Close the top and rear of a 1U rack power shelf; 4,000 a year. Millimetres: x from centre, y from front edge, z from underside.

The floor tray is 439 wide, with 4 mm side pegs (y=45/125/205, z=34), rear M3 threads (x=−137/−64.5/77.5/159, z=11.5/37) and side M3 threads (y=224, z=34, right also 14). Six 71.4-wide units of up to 0.85 kg stand at 73 pitch. The five right-hand ones are cut away at the lower left, over the ribs: from y=48.5 back they leave 11.8 free right of the bay boundary, up to z=8.6. The floor needs support from above, at ribs 7 right of each bay boundary (top z=5, holes y=58/84). Keying pins: 4 mm, 28.5 left of the five right-hand bay centres, y=223.

Through the rear (inner face y=244) pass board tongues (x=−124/−81, 96/115, 168/209, z=6/8, to y=248), poles (x=−35/49, z=13/36), support screws (x=−48/62, z=24.5), jack (16×14, x=−152.5, z=15), grommet (27×15, x=−196, z=27), earth pad (17 mm, x=128, z=13.5), shroud arms (x=−55/69, z=21.8), mains cores (x>168, z>29) and exhaust air. Mains clamps: z=20.5, x=166–213.5, every 9.5.

One piece of 1 mm galvanised steel does it, punched and folded, with no welds.

The floor needs holding up along five lines where the units also need guiding. So a window is cut at each bay boundary and its metal folded down as a divider, 43 mm long. That leaves 72 mm for a 71.4 mm unit. Each divider ends in a foot on the rib, with two drawn M3 collars for screws from below. Short lances behind the windows carry the guiding on.

The board's tongues reach 4 mm past the rear wall's inner face, so the cover cannot simply drop on. It is lowered 6 mm to the rear and slides forward; L-shaped slots in its side flanges take the pegs.

The rear wall is a grille of 7.5 mm cells. One row lines up with the mains clamps, so a screwdriver reaches them. The mains cores enter through a mouth 10.5 mm high between two curled hems, which spare their insulation. Below it, the wall turns forward and is screwed to the side.

The model, in FreeCAD:

```python
"""Cover."""

import FreeCAD as App
import Part
from FreeCAD import Vector

T, BEND_R, RELIEF, SCREW_HOLE = 1, 1, 2, 3.6  # all steel sheet
PITCH, BAYS = 73, 6
HEIGHT, DEPTH = 43.6, 245  # rack 19: 1U is 44.45, the body passes 450 between the posts
BASE_W = BAYS * PITCH + T
LAP_PLAY = 0.1  # each side
COVER_W = BASE_W + 2 * (T + LAP_PLAY)
ROOF, REAR = HEIGHT - T, DEPTH - T  # inner faces
BAY_X = [(k - (BAYS - 1) / 2) * PITCH for k in range(BAYS)]
EDGE_X = [x - PITCH / 2 for x in BAY_X[1:]]  # dividers, each left of a rectifier bay
WINDOW_Y, WINDOW_W, WINDOW_RELIEF = (43, 90), 50, 2.5  # each window's metal is folded down as a divider
BEAD_X, BEAD_Y, BEAD_W, BEAD_H = 7, (53, 199), 8, 4  # flat top of a floor bead, x from its divider
FOOT_Z, FOOT_END = T + BEAD_H, BEAD_X + BEAD_W / 2  # each divider's foot is screwed to a bead: floor and roof carry as one box
FOOT_SCREWS = [(x + BEAD_X, y) for x in EDGE_X for y in (58, 84)]
GUIDE_H = 3
ROOF_GUIDES = [(137.5, 9, -1), (152.5, 17, 1)]  # y, length, side of the opening
VENT, VENT_PITCH, VENT_COUNT, VENT_FROM, VENT_SLIT = 5, 8, 7, 19.5, 1.5
VENT_GROUPS = [(x - PITCH / 2 + VENT_FROM, 199.5, VENT_COUNT) for x in BAY_X] + [(-211, 190.5, 1)]  # first hole, columns
VENT_SLIT_Y = 14.5
SLIT_AT, SLIT = (-181, 233), (56, 1.5)
CODING_X = -28.5
CODING_Y = 223
CODING_D = 4
CODING_AT = [(x + CODING_X, CODING_Y) for x in BAY_X[1:]]
LAP_Y, LAP_H = 22, 18  # side flanges
PEG_Y = (45, 125, 205)
PEG_Z = 34
PEG_D = 4
PEG_SLOT = 4.2
SLIDE = 6
STAY_Y, STAY_Z = 217, (3, 23)  # the rear wall under the mouth turns forward along the side wall
SIDE_SCREW_Y, SIDE_SCREWS = 224, [(-1, PEG_Z), (1, PEG_Z), (1, 14)]  # side, z; their toothed washers bond the cover
REAR_W = BASE_W - 2 * T
CELL, CELL_PITCH = 7.5, 9.5
GRILLE = [  # x of column 0, z, height, columns
    (80.5, 37, 2.5, range(1, 8)), (80.5, 30, CELL, range(9)), (80.5, 20.5, CELL, [0, 1, 2, 3, 7, 8, 9, 10, 11, 12, 13, 14]),
    (80.5, 13, 3.5, [1, 2, 3, 9, 10, 11, 12, 13, 14]),
    (-135, 32.5, CELL, range(1, 7)), (-135, 23, CELL, range(8)), (-135, 13.5, CELL, range(1, 7)),
    (-205, 32, CELL, [3, 4]), (-205, 22.5, CELL, [3, 4]), (-205, 13, CELL, range(5)),
]
EARTH_CUT = [(118, 0), (151, 0), (151, 7), (134.5, 23.5), (118, 23.5)]  # the rear wall clears the earth pad
COVER_GUSSET = (138.5, 21.5, 5.5)  # three-cornered hole: x, z, side
MOUTH_X, MOUTH_Z, HEM_R, HEM_L = 168, 29.5, 0.8, 3  # the fitter's mains feeds, fused upstream, enter between two hems and are tied to the lower one
ARCH_X, ARCH_Z = (-43, 57), 39  # for the bus bars
JACK_X, JACK_FACE = -152.5, (16, 14)
OPTION_Z, NOTCH, SILL_W, SILL_R = (26.5, 38.5), 4, 12, 1.5  # opening for a second data socket, with a curled sill; notches run into the roof
PLUG_AT, PLUG_HOLE, PLUG_R = (-196, 27), (27, 15), 3
REAR_SCREW_X, REAR_SCREW_Z = (-137, -64.5, 77.5, 159), (11.5, 37)
COLLAR_H = {3: 1.1, 4: 1.0}
PLANE_Z = 6
PLANE_T = 2
PLANE_TOP = PLANE_Z + PLANE_T
TONGUES = [(-124, -81), (96, 115), (168, 209)]
POLE_Z = 24.5
SUPPORT_END = 10
M4_HOLE = 4.5
SUPPORT_X = (ARCH_X[0] - SUPPORT_END / 2, ARCH_X[1] + SUPPORT_END / 2)  # its screws in the wall
SHROUD_X = 7
SHROUD_W = 127
ARM_W = 8
SIDES = (-1, 1)


def span(middle, width):
    return middle - width / 2, middle + width / 2


def block(x, y, z):
    """A box between three pairs of limits."""
    return Part.makeBox(abs(x[1] - x[0]), abs(y[1] - y[0]), abs(z[1] - z[0]), Vector(min(x), min(y), min(z)))


def fold(points, run):
    """Sheet along a middle line, bent at an inside radius of one thickness."""
    corners = [Vector(*p) for p in points]
    ways = [(b - a).normalize() for a, b in zip(corners, corners[1:])]
    left, right = [], []
    for i, along in enumerate(ways):
        aside = run.cross(along).normalize() * (T / 2)
        start = corners[i] + along * (1.5 * T) if i > 0 else corners[i]
        end = corners[i + 1] - along * (1.5 * T) if i < len(ways) - 1 else corners[i + 1]
        left += [start + aside, end + aside]
        right += [start - aside, end - aside]
    sides = []
    for side in (left, right):
        edges = []
        for k, (p, q) in enumerate(zip(side, side[1:])):
            if k % 2 == 1:  # a bend
                i = (k + 1) // 2
                centre = corners[i] + (ways[i] - ways[i - 1]) * (1.5 * T)
                middle = centre + (corners[i] - centre).normalize() * p.distanceToPoint(centre)
                edges.append(Part.Arc(p, middle, q).toShape())
            else:
                edges.append(Part.LineSegment(p, q).toShape())
        sides.append(edges)
    first, last = [Part.LineSegment(left[k], right[k]).toShape() for k in (0, -1)]
    section = Part.Wire(sides[0] + [last] + sides[1][::-1] + [first])
    return Part.Face(section).extrude(run)


def lance(body, x, y, length, side):
    """A guide cut from the roof and turned down."""
    return (
        body.cut(block((x, x + side * GUIDE_H), span(y, length), (ROOF, HEIGHT)))
        .fuse(block(span(x, T), span(y, length), (HEIGHT - T / 2 - GUIDE_H, HEIGHT)))
    )


def collar(body, z, places, m):
    """Drawn and tapped collars that stand on the plane."""
    return (
        body.fuse([Part.makeCylinder((m + T) / 2, COLLAR_H[m], Vector(x, y, z)) for x, y in places])
        .cut([Part.makeCylinder(m / 2, 3 * T, Vector(x, y, z - 1.5 * T)) for x, y in places])
    )


def gusset(x, z, side):
    return [(x + side / 2, z + side / 2), (x - side / 2, z + side / 2), (x + side / 2, z - side / 2)]


def roof_holes():
    """Vents and slits: x, y, width, length."""
    rows = [(0, VENT), (VENT_PITCH, VENT), (VENT_SLIT_Y, VENT_SLIT)]
    return [(x + k * VENT_PITCH, y + dy, VENT, l) for x, y, count in VENT_GROUPS for dy, l in rows for k in range(count)] + [(*SLIT_AT, *SLIT)]


def grille_holes():
    """The rear wall's air holes: x, z, width, height."""
    return [(x + k * CELL_PITCH, z, CELL, h) for x, z, h, columns in GRILLE for k in columns]


def rear_openings():
    """For the board's tongues, the shroud's arms and the data sockets: x, z, width, height."""
    return ([((a + b) / 2, PLANE_Z + PLANE_T / 2, b - a + 2, PLANE_T + 1) for a, b in TONGUES]
            + [(SHROUD_X + s * (SHROUD_W / 2 - 1.5), HEIGHT / 2, 3.2, ARM_W + 0.4) for s in SIDES]
            + [(JACK_X, PLANE_TOP + JACK_FACE[1] / 2, JACK_FACE[0] + 1, JACK_FACE[1] + 1), (JACK_X, sum(OPTION_Z) / 2, JACK_FACE[0], OPTION_Z[1] - OPTION_Z[0])])


def rear_holes():
    """Round holes in the rear wall, by their size."""
    return {SCREW_HOLE: [(x, z) for x in REAR_SCREW_X for z in REAR_SCREW_Z], M4_HOLE: [(x, POLE_Z) for x in SUPPORT_X]}


def hem(y, z, angle, right):
    """An edge of the mouth, curled round y, z; its legs point along the angle."""
    outer = HEM_R + T
    edges = [
        Part.LineSegment(Vector(0, HEM_L, outer), Vector(0, 0, outer)),
        Part.Arc(Vector(0, 0, outer), Vector(0, -outer, 0), Vector(0, 0, -outer)),
        Part.LineSegment(Vector(0, 0, -outer), Vector(0, HEM_L, -outer)),
        Part.LineSegment(Vector(0, HEM_L, -outer), Vector(0, HEM_L, -HEM_R)),
        Part.LineSegment(Vector(0, HEM_L, -HEM_R), Vector(0, 0, -HEM_R)),
        Part.Arc(Vector(0, 0, -HEM_R), Vector(0, -HEM_R, 0), Vector(0, 0, HEM_R)),
        Part.LineSegment(Vector(0, 0, HEM_R), Vector(0, HEM_L, HEM_R)),
        Part.LineSegment(Vector(0, HEM_L, HEM_R), Vector(0, HEM_L, outer)),
    ]
    curl = Part.Face(Part.Wire([e.toShape() for e in edges])).extrude(Vector(right - MOUTH_X, 0, 0))
    curl.Placement = App.Placement(Vector(MOUTH_X, y, z), App.Rotation(Vector(1, 0, 0), angle))
    return curl


def notches():
    """Slits from the rear wall's openings, round the bend into the roof: their x."""
    return [MOUTH_X - RELIEF / 2] + [JACK_X + s * (JACK_FACE[0] - RELIEF) / 2 for s in SIDES]


def side_screw(s, z):
    return Part.makeCylinder(SCREW_HOLE / 2, T, Vector(s * COVER_W / 2, SIDE_SCREW_Y, z), Vector(-s, 0, 0))


half, mid, corner, foot = (COVER_W - T) / 2, HEIGHT - T / 2, T + BEND_R, FOOT_Z + T / 2

left_end = -REAR_W / 2
cover = fold([(left_end, 0, mid), (left_end, DEPTH - T / 2, mid), (left_end, DEPTH - T / 2, 0)], Vector(REAR_W, 0, 0))
cover = cover.fuse(fold(
    [(-half, LAP_Y, HEIGHT - LAP_H), (-half, LAP_Y, mid), (half, LAP_Y, mid), (half, LAP_Y, HEIGHT - LAP_H)],
    Vector(0, DEPTH - corner - LAP_Y, 0),
))

for y in PEG_Y:  # bayonet slots
    cover = cover.cut(block(span(0, COVER_W), span(y - SLIDE, PEG_D + 1), (0, PEG_Z)))
    cover = cover.cut(block(span(0, COVER_W), (y - SLIDE - (PEG_D + 1) / 2, y + PEG_D / 2 + 0.5), span(PEG_Z, PEG_SLOT)))

for x in EDGE_X:
    cover = cover.cut(block((x - WINDOW_RELIEF, x + WINDOW_W), WINDOW_Y, (ROOF, HEIGHT)))
    front = WINDOW_Y[0] + RELIEF
    cover = cover.fuse(fold(
        [(x - 3, front, mid), (x, front, mid), (x, front, foot), (x + FOOT_END, front, foot)],
        Vector(0, WINDOW_Y[1] - WINDOW_Y[0] - 2 * RELIEF, 0),
    ))
    cover = cover.cut(block((x - T, x + FOOT_END), (WINDOW_Y[0], BEAD_Y[0]), (0, FOOT_Z + corner)))
    for y, length, side in ROOF_GUIDES:
        cover = lance(cover, x, y, length, side)
cover = collar(cover, FOOT_Z + T, FOOT_SCREWS, 3)

cover = cover.cut([block(span(x, w), span(y, l), (ROOF, HEIGHT)) for x, y, w, l in roof_holes()])
cover = cover.cut([Part.makeCylinder(CODING_D / 2, T, Vector(x, y, ROOF)) for x, y in CODING_AT])

cover = cover.cut([block(span(x, w), (REAR, DEPTH), span(z, h)) for x, z, w, h in grille_holes() + rear_openings()])
for corners in (EARTH_CUT, gusset(*COVER_GUSSET)):
    outline = Part.makePolygon([Vector(x, REAR, z) for x, z in corners + corners[:1]])
    cover = cover.cut(Part.Face(outline).extrude(Vector(0, T, 0)))
plug = block(span(PLUG_AT[0], PLUG_HOLE[0]), (REAR, DEPTH), span(PLUG_AT[1], PLUG_HOLE[1]))
cover = cover.cut(plug.makeFillet(PLUG_R, [e for e in plug.Edges if abs(e.tangentAt(e.FirstParameter).y) > 0.99]))
for d, places in rear_holes().items():
    cover = cover.cut([Part.makeCylinder(d / 2, T, Vector(x, REAR, z), Vector(0, 1, 0)) for x, z in places])
cover = cover.cut(block(ARCH_X, (REAR, DEPTH), (0, ARCH_Z)))

cover = cover.cut(block((MOUTH_X - RELIEF, REAR_W / 2), (DEPTH - corner, DEPTH), (MOUTH_Z - 3, HEIGHT)))
cover = cover.fuse(hem(DEPTH + HEM_R, MOUTH_Z - T - HEM_R, -90, REAR_W / 2))
cover = cover.fuse(hem(DEPTH - T - HEM_R, ROOF - HEM_R, 180, REAR_W / 2 - RELIEF))
for x in notches():
    cover = cover.cut(block(span(x, RELIEF), (DEPTH - NOTCH, DEPTH), (OPTION_Z[1], HEIGHT)))

sill = Part.makePlane(SILL_W, T, Vector(JACK_X - SILL_W / 2, REAR, OPTION_Z[0]))
sill = sill.revolve(Vector(JACK_X, REAR - SILL_R, OPTION_Z[0]), Vector(1, 0, 0), 90)
cover = cover.fuse(sill)

cover = cover.fuse(fold(
    [(REAR_W / 2 - 1, DEPTH - T / 2, STAY_Z[0]), (half, DEPTH - T / 2, STAY_Z[0]), (half, STAY_Y, STAY_Z[0])],
    Vector(0, 0, STAY_Z[1] - STAY_Z[0]),
))
for s, z in SIDE_SCREWS:
    cover = cover.cut(side_screw(s, z))

result = cover.removeSplitter()
Part.show(result)
```
